Inside a robot's forearm, one motor has to sit behind another. Design the piece that carries the rear motor and its first gear pair. Datum: the drive shaft's axis (y, z), and distance back from the motor plate.

- Drive shaft: 8 mm; rear bearing 19 x 6, from 114 to 120 back; front bearing alike, in the plate and flush with its back, inner ring 11.5 across.
- Gears: 25 teeth on the shaft, 20 on the motor, module 1, from 120 to 136 back.
- Rear motor: 1.15 kg, 96 long, axis at (3.9, 22.2), flange 142 back behind a 1 mm lid; pilot 50, four M4 on a 70 circle, shaft end 116 back.
- Front motor: 60 square, centred at (9.4, 37.8), 0 to 110 back.
- Plate: M5 screws at (-15, -4.3), (27, -4.3); 4 mm dowels at (-10, -11.8), (19, 1.7). Another screw head at (16, -11.8) needs key access.
- Forearm: y -27 to 52, z -18 to 80, its corner filled below z -11 where y is under -22.

150 a year.

The gears need their centres held at 22.5 mm while the motor hangs far behind its support. I make case and foot from one block of 6061, so no joint between them can slip.

The most room past the front motor is underneath, along the drive shaft. The foot is 55 mm wide and 23.6 mm high, passes 0.6 mm below that motor and runs 112 mm to the plate. The rear motor's weight puts about 2 N m on it, which is under 1 MPa; the height is there for stiffness. The drive shaft runs through it in a 10 mm bore.

Behind stands the case, 60 mm wide and 29 mm long. Motor pilot, gear chamber and bearing seat are all bored from the rear, which keeps them in line. A small recess clears the motor's shaft end.

One lower corner is cut off to pass the filled corner of the forearm. A slot under the foot lets the key reach the plate's other screw. Two dowels and two M5 threads fix the foot.

CAD program (build123d, mm):

```python
"""J6 gear case. J6 is the rear motor, J5 the front one.

x runs forward and z up. The plate's back is at x = -138, and the drive shaft's axis at y = -65.9, z = -30.7.
"""

import math
from functools import cache
from itertools import combinations
from typing import NamedTuple
from build123d import *

X, Y, Z = Vector(1, 0, 0), Vector(0, 1, 0), Vector(0, 0, 1)
HERE = Location()
CUT = Mode.SUBTRACT
TIGHT = 0.01  # what a seat is under the bearing that is pressed into it
METRIC = {3: (0.5, 3.4, 5.5, 6.5, 2.5), 4: (0.7, 4.5, 7, 8.5, 3), 5: (0.8, 5.5, 8.5, 9.5, 4), 6: (1, 6.6, 10, 11.5, 5), 8: (1.25, 9, 13, 15, 6), 10: (1.5, 11, 16, 18, 8)}


def at(point, way=Z, turn=0):
    """The place at a point with its z along a way."""
    way = Vector(way).normalized()
    across = Y if abs(way.X) > 0.7 else X
    return Plane(origin=Vector(point), x_dir=across - way * across.dot(way), z_dir=way).location * Rot(0, 0, turn)


def spot(place, *point):
    return (place * Pos(*point)).position


def heading(place, way):
    return spot(place, *way) - place.position


def polar(radius, angle, centre=(0, 0)):
    return centre[0] + radius * math.cos(math.radians(angle)), centre[1] + radius * math.sin(math.radians(angle))


def rect(u0, u1, v0, v1):
    return [(u0, v0), (u1, v0), (u1, v1), (u0, v1)]


def outline(axis, level, corners, radius=0):
    """A face across an axis through corners (u, v) or (u, v, radius); u, v are the other two axes in order."""
    points = [Vector({"x": (level, c[0], c[1]), "y": (c[0], level, c[1]), "z": (c[0], c[1], level)}[axis]) for c in corners]
    turns = []
    for k, (p, c) in enumerate(zip(points, corners)):
        r = c[2] if len(c) > 2 else radius
        a, b = (points[k - 1] - p).normalized(), (points[(k + 1) % len(points)] - p).normalized()
        half = math.acos(max(-1, a.dot(b))) / 2
        turns.append((p + a * (r / math.tan(half)), p + (a + b).normalized() * (r / math.sin(half) - r), p + b * (r / math.tan(half))) if r else (p,))
    edges = []
    for turn, following in zip(turns, turns[1:] + turns[:1]):
        edges += [Edge.make_three_point_arc(*turn)] if len(turn) > 1 else []
        edges.append(Edge.make_line(turn[-1], following[0]))
    return Face(Wire(edges))


def slab(axis, start, end, corners, radius=0, mode=Mode.ADD):
    """An outline extruded along an axis."""
    return extrude(outline(axis, min(start, end), corners, radius), abs(end - start), dir={"x": X, "y": Y, "z": Z}[axis], mode=mode)


def stairs(start, steps):
    """Profile points of steps (diameter, z where it ends); a pair of diameters is a cone."""
    points = []
    for d, end in steps:
        first, last = d if isinstance(d, tuple) else (d, d)
        points += [p for p in ((first / 2, start), (last / 2, end)) if p not in points[-1:]]
        start = end
    return points


def bore(points, way, *steps, lead=0, on=HERE):
    """Stepped holes (diameter, depth) from points along a way; on is the place of the piece in its link."""
    wall = stairs(0, steps)
    mouth = [(wall[0][0] + lead, 0), (wall[0][0], lead)] if lead else wall[:1]
    tool = Solid.revolve(outline("y", 0, [(0, 0), *mouth, *wall[1:], (0, steps[-1][1])]), 360, Axis.Z)
    add([on.inverse() * at(p, way) * tool for p in (points if isinstance(points, list) else [points])], mode=CUT)


class Bolts(NamedTuple):
    """Cap screws through one piece into another. The spots lie on the tapped face, way points to the heads, grip is the length clamped."""
    size: int
    length: int
    grip: float
    way: Vector
    spots: list

    @property
    def thread(self):
        return self.length - self.grip + 2 * METRIC[self.size][0]


def tap(bolts, through=0, on=HERE):
    """Tapped holes: blind with the drill's run-out, or through a wall so thick."""
    pitch = METRIC[bolts.size][0]
    steps = [(bolts.size, through)] if through else [(bolts.size, bolts.thread), (bolts.size - pitch, bolts.thread + 2 * pitch)]
    bore(bolts.spots, -bolts.way, *steps, on=on)


class Dowels(NamedTuple):
    """Pins that are pressed into one piece by half their length. The spots lie on its face, and way points out of it."""
    d: int
    length: int
    way: Vector
    spots: list


def press_holes(dowels, on=HERE):
    bore(dowels.spots, -dowels.way, (dowels.d, dowels.length / 2), (dowels.d - 0.2, dowels.length / 2 + 2), on=on)


class Teeth(NamedTuple):
    module: float
    count: int
    shift: float = 0

    @property
    def tip(self):
        return self.module * (self.count + 2 + 2 * self.shift)

    @property
    def backlash(self):
        return 0.05 * self.module


def centres(a, b):
    return a.module * (a.count + b.count) / 2


class Bearing(NamedTuple):
    name: str
    bore: float
    outside: float
    width: float
    rim: float  # outside of the inner ring
    grams: float


BALL_698 = Bearing("BEARING 698", 8, 19, 6, 11.5, 7)


class Servo(NamedTuple):
    """An AC servomotor with brake and absolute encoder: flange on z = 0, shaft along +z, sockets on the +x side."""
    name: str
    grams: float
    frame: float
    length: float
    flange: float
    pilot: float
    circle: float
    screw: int
    shaft: float
    reach: float
    out: Vector  # the way that its plugs come out
    power: Vector  # the mouths of its sockets
    signal: Vector

    def bolts(self, place, length, corners=(45, 135, 225, 315)):
        return Bolts(self.screw, length, self.flange, heading(place, -Z), [spot(place, *polar(self.circle / 2, a), 0) for a in corners])


J6_MOTOR = Servo("AC servomotor 200 V 200 W, 0.64 N m, 5000 rpm, 24 V brake 1.6 N m, absolute encoder", 1150, 60, 96, 7, 50, 70, 4, 8, 26, -Z, Vector(35, -8, -26), Vector(35, 8, -26))
J5_MOTOR = J6_MOTOR._replace(name="AC servomotor 200 V 400 W, 1.27 N m, 5000 rpm, 24 V brake 1.3 N m, absolute encoder, shaft 8", grams=1500, length=110)
FORE_END = -128
BALL_SEAT = BALL_698.outside - TIGHT


def chamber(x0, x1, circles, blend):
    """A gear chamber across x: circles (centre, diameter) run together."""
    with BuildSketch(Plane.YZ.offset(x0)) as room:
        for (a, first), (b, second) in combinations(circles, 2):
            gap, r1, r2 = math.dist(a, b), first / 2 + blend, second / 2 + blend
            if 2 * gap < first + second:
                line, spread = math.degrees(math.atan2(b[1] - a[1], b[0] - a[0])), math.degrees(math.acos((gap**2 + r1**2 - r2**2) / (2 * gap * r1)))
                left, right = polar(r1, line + spread, a), polar(r1, line - spread, a)
                add(outline("z", 0, [a, right, b, left]))
                with Locations(left, right):
                    Circle(blend, mode=CUT)
        for centre, d in circles:
            with Locations(centre):
                Circle(d / 2)
    extrude(room.sketch, x1 - x0, mode=CUT)


SPUR_SMALL, SPUR_LARGE = Teeth(1, 20), Teeth(1, 25)  # at the J6 motor
SPUR_GAP = centres(SPUR_SMALL, SPUR_LARGE)
PINION6 = (-81, -14)
DRIVE_LINE = -48
MOTOR6_LINE = 80
DRIVE = polar(SPUR_GAP, DRIVE_LINE, PINION6)
MOTOR6 = polar(SPUR_GAP, MOTOR6_LINE, DRIVE)
PLATE_BACK = FORE_END - 10
CASE_FRONT = PLATE_BACK - J5_MOTOR.length - 2
CASE_BACK = CASE_FRONT - 30
J6_MOTOR_AT = at((CASE_BACK, *MOTOR6), X, 90)
CASE_LOW = MOTOR6[1] - 38.5
CASE_FOOT = rect(-87, MOTOR6[0] + 30, CASE_LOW, -23.5)  # the J6 gear case reaches under the J5 motor to the motor plate
CASE_SCREWS = Bolts(5, 20, 5, X, [Vector(PLATE_BACK, y, -35) for y in (-81, -39)])
CASE_DOWELS = Dowels(4, 14, X, [Vector(PLATE_BACK, y, z) for y, z in ((-76, -42.5), (-47, -29))])
MOTOR_PLATE_SCREWS = Bolts(4, 20, 10, -X, [Vector(FORE_END, y, z) for y, z in ((-93.5, 6), (-20.5, 8), (-79, 41), (-50, -42.5))])
CASE_LID = 1
J6_MOTOR_SCREWS = J6_MOTOR.bolts(J6_MOTOR_AT * Pos(0, 0, CASE_LID), 16)._replace(grip=J6_MOTOR.flange + CASE_LID)
CASE_OUTLINE = [(MOTOR6[0] + y, MOTOR6[1] + z) for y, z in ((-30, -29), (-17, CASE_LOW - MOTOR6[1]), (30, CASE_LOW - MOTOR6[1]), (30, 30), (-30, 30))]


@cache
def make_j6_gear_case():
    with BuildPart() as case:
        slab("x", CASE_BACK + CASE_LID, CASE_FRONT, CASE_OUTLINE, 4)
        slab("x", CASE_FRONT, PLATE_BACK, CASE_FOOT)
        _, y, z = MOTOR_PLATE_SCREWS.spots[-1]
        slab("z", CASE_LOW, z + 4.5, rect(CASE_FRONT + 30, FORE_END, y - 4.5, y + 4.5), 4.4, CUT)  # room for that screw and its key
        bore(J6_MOTOR_AT.position, X, (J6_MOTOR.pilot, 3.5))
        chamber(CASE_BACK, CASE_BACK + 22, [(MOTOR6, SPUR_SMALL.tip + 3), (DRIVE, SPUR_LARGE.tip + 2)], 2)
        bore((CASE_BACK + 22, *MOTOR6), X, (12, 5))
        bore((CASE_BACK + 22, *DRIVE), X, (BALL_SEAT, BALL_698.width), (14, 7))
        bore((PLATE_BACK, *DRIVE), -X, (12.5, 1), (10, PLATE_BACK - CASE_FRONT + 2))
        press_holes(CASE_DOWELS)
        tap(CASE_SCREWS)
        tap(J6_MOTOR_SCREWS)
    return case.part


result = make_j6_gear_case()
```
